A 20 mm hardened pivot pin in a mobile robot's wheel suspension must neither turn nor creep out of the 6 mm steel cheek that holds its outer end, although the swinging bushes drag on it with up to 3 N m. The pin stands proud of the cheek and has a flat-bottomed slot across one side, its floor 6 from the pin's axis, reaching from 0.2 below the cheek's face to 4.3 above it; on that side the face is free for 40 from the axis, with 24 above and 32 below. The pin must come out in service with hand tools, and 1,600 of these parts are needed a year.

A plain plate in the pin's slot stops both movements at once. It is 4 mm thick, which leaves 0.3 under the slot's upper side, so it always drops in.

Its straight edge stands 6.1 from the axis, 0.1 off the slot's floor, and reaches 3.9 into the pin. If the pin tries to turn, the flat meets the edge about 8 mm off centre, so 3 N m becomes some 375 N. Two M6 screws, 26 apart and 18 from the axis, hold that easily.

The plate is 22 by 44, inside the free face, with 3 mm corners. It is laser-cut from S235, tumbled and zinc-plated, and needs no bend or machining. Two screws out, and the pin can be drawn.

The model, in OpenSCAD:

```openscad
// Pin keeper.

$fn = 96;

eps = 0.01;

SIDES = [1, -1];  // one screw on each side of the pin's axis, along y
BRACKET_T = 4;
KEEPER_X = 6;
KEEPER_SCREWS = [for (s = SIDES) [18, s * 13]];  // axle keeper, as in DIN 15058
CLEAR_M6 = 6.6;

module holes(d, z0, z1, points = [[0, 0]]) {
    for (p = points)
        translate([p[0], p[1], z0 - eps])
            cylinder(d = d, h = z1 - z0 + 2 * eps);
}

module pad(w, h, z0, z1, points = [[0, 0]], r = 1) {
    for (p = points)
        translate([p[0], p[1], z0])
            linear_extrude(z1 - z0)
                offset(r = r)
                    square([w - 2 * r, h - 2 * r], center = true);
}

module pin_keeper() {
    difference() {
        pad(22, 44, 0, BRACKET_T, [[KEEPER_X + 11.1, 0]], 3);
        holes(CLEAR_M6, 0, BRACKET_T, KEEPER_SCREWS);
    }
}

pin_keeper();
```
